A robot's gripper turns without end on a spindle that is also its hydraulic cylinder. This part stands still round the spindle and leads oil into it.

Datum: the lower end of the fixed bearing housing; heights up or down from there.
- Housing: bore 78 mm, 32 mm deep, outside 88 mm, with two opposite M6 holes 24 mm up.
- Spindle: 69.94 mm, with rotary seals 17 mm up, and 71 and 108 mm down. It goes in from below with its seals on. A wider turning part starts 115 mm down.
- Opening oil enters between the upper two seals, closing oil between the lower two, 81 to 92 mm down. The closing side also needs a test point.
- Fittings: M8 x 1, sealing on a flat face 17 mm across.
- 100 bar, 5 rpm, seal drag about 10 N m. Outdoors. 10 a year.

Everything here is round about one axis, so it is turned from 6061-T6, with bore and spigot in one setting. The 70 mm bore continues up a 30 mm spigot that centres it in the housing. The body is 88 mm, flush with the housing, and ends 0.5 mm above the turning part.

Ports lie 14 and 94 mm down, two of them on the closing side. Each has a 17 mm spot face, and ends in an undercut 10 mm wide and 1 mm deep. Ramps of 3.5 mm lead out of it, so that seals sliding past aren't cut on a port's edge.

The thinnest wall under oil is the spigot's 4 mm: 10 MPa x 35 / 4 = 88 MPa, even without the housing's support. Two shallow holes take dog-point screws against the seals' drag.

The outside is painted, except the spigot, which has only 0.03 mm of play in the housing, and the ports with their spot faces. These and the bore stay bare. How the seals wear on the bare bore must be tested.

The model, in CadQuery:

```python
"""Oil sleeve. Up is +z, and z = 0 lies 50 mm above the lower end of the housing."""

import cadquery as cq

RIGHT, LEFT = SIDES = (-1, 1)
SLIDING = 0.03
ROLL_D = 88
COLLAR_L = 50
ROLL_SEAT = -18
SPIGOT_D = 78
DOG_SHOULDER = 6.5
BARREL_D = 70
BARREL_END = -165
PORT_H = (-64, -144)
SPOT_FACE = 17
SPOT_DEEP = 1
RELIEF_W = 10
RELIEF_DEEP = 1
RELIEF_RAMP = 3.5


def port_relief(h):
    """Radius and height round the undercut in which a port ends; its ramps let the seals pass unhurt."""
    return [(BARREL_D / 2 + deep, h + s * (RELIEF_W / 2 + ramp)) for s, deep, ramp in ((-1, 0, RELIEF_RAMP), (-1, RELIEF_DEEP, 0), (1, RELIEF_DEEP, 0), (1, 0, RELIEF_RAMP))]


start = BARREL_END + 0.5
sleeve = (
    cq.Workplane("XY", origin=(0, 0, start))
    .circle(ROLL_D / 2)
    .extrude(-COLLAR_L - start)
    .edges("%CIRCLE")
    .chamfer(1)
    .faces(">Z")
    .workplane()
    .circle((SPIGOT_D - SLIDING) / 2)
    .extrude(ROLL_SEAT - 2 + COLLAR_L)
    .faces(">Z")
    .edges()
    .chamfer(1)
    .faces(">Z")
    .workplane()
    .hole(BARREL_D)
    .edges(cq.selectors.RadiusNthSelector(0))
    .chamfer(1)
)

for h in PORT_H:
    relief = cq.Workplane("XZ").polyline([*port_relief(h), (BARREL_D / 2 - 1, h)]).close()
    sleeve = sleeve.cut(relief.revolve(360, (0, 0, 0), (0, 1, 0)))

for s, h in (*zip(SIDES, PORT_H), (RIGHT, PORT_H[1])):
    port = cq.Workplane("YZ", origin=(s * (ROLL_D / 2 - SPOT_DEEP), 0, h))
    sleeve = sleeve.cut(port.circle(8 / 2).extrude(-s * 12))  # M8 x 1 with the spot face of ISO 9974-1
    sleeve = sleeve.cut(port.circle(SPOT_FACE / 2).extrude(s * 2 * SPOT_DEEP))

# for the dog points that hold it against the seals' drag
screw_d, screw_length = 4.2, 8
top = SPIGOT_D / 2 + DOG_SHOULDER
bottom = top - (screw_length + 0.2)
for s in SIDES:
    drill = (
        cq.Workplane("XY", origin=(0, 0, -26))
        .polyline([(0, s * (bottom - 0.3 * screw_d)), (screw_d / 2, s * bottom), (screw_d / 2, s * top), (0, s * top)])
        .close()
        .revolve(360, (0, 0, 0), (0, 1, 0))
    )
    sleeve = sleeve.cut(drill)

result = sleeve
```
